Liquid leaves a spraying drone's tank through a threaded neck in its floor. The cap on it carries the hose fitting and a strainer, and the crew unscrews it for cleaning.

What the neck meets:
- Tank: HDPE, 4 mm wall, flat there, with a 30 mm hole. The joint must stay tight for life against crop chemicals, without a seal.
- Cap: M36 x 2 inside thread, 44 mm across. Its rim reaches 13.3 mm past the neck's mouth when tight.
- Gasket in the cap: 33.4 mm outside, 21.4 mm bore, pressed by the neck's end face.
- Strainer: 22 mm across, standing up through the neck into the tank.
- Pressure: 0.02 bar, from the liquid's own height.
- Room below the tank's floor: 22 mm to the cap's sealing face.
- Number needed: 300 a year.

A lifelong joint without a seal means welding, and HDPE welds only to its own kind, so the neck is HDPE too. A round part can be spin welded. At 300 a year I turn it from thick tube rather than pay for a threaded mould.

A 29.9 mm spigot, 4 mm long, centres it in the tank's hole. A 44 mm flange, 2.5 mm thick, gives the weld its area.

The neck stands 18 mm off the tank. That leaves 15.5 mm in front of the flange, so the cap's rim stops about 2 mm short and the gasket takes the force. The M36 x 2 thread has a chamfered start and runs out into a 33.2 mm groove at the flange.

The 24 mm bore passes the strainer with 1 mm all round. It leaves 4.6 mm of wall in the groove, and an end face that covers most of the gasket.

CAD program (build123d, mm):

```python
"""Outlet neck, drawn upside down: on the drone +z points down, away from the tank's floor."""

from build123d import *

TANK_T = 4
NECK_FLANGE = 2.5
OUTLET_D = 36
OUTLET_BORE = 24
OUTLET_HOLE = 30
OUTLET_H = 18
OUTLET_PITCH = 2


def neck_outside(d, pitch, height, hole):
    """A threaded neck for spin welding, from its mouth to its spigot; the flange lies on the tank at z = 0."""
    root, relief = d / 2 - 0.7 * pitch, NECK_FLANGE + 1.7 * pitch
    return [(d / 2 - 0.5 * pitch, height), (d / 2, height - 0.5 * pitch), (d / 2, relief), (root, relief), (root, NECK_FLANGE), (d / 2 + 4, NECK_FLANGE), (d / 2 + 4, 0), (hole / 2 - 0.05, 0), (hole / 2 - 0.05, -TANK_T)]


OUTLET_OUTSIDE = neck_outside(OUTLET_D, OUTLET_PITCH, OUTLET_H, OUTLET_HOLE)
profile = [*OUTLET_OUTSIDE, (OUTLET_BORE / 2, -TANK_T), (OUTLET_BORE / 2, OUTLET_H)]
axis = Axis.Z

with BuildPart() as body:
    with BuildSketch(Plane.XZ):
        Polygon(*(profile if axis == Axis.Z else [(a, r) for r, a in profile]), align=None)
    revolve(axis=axis)

result = body.part
```
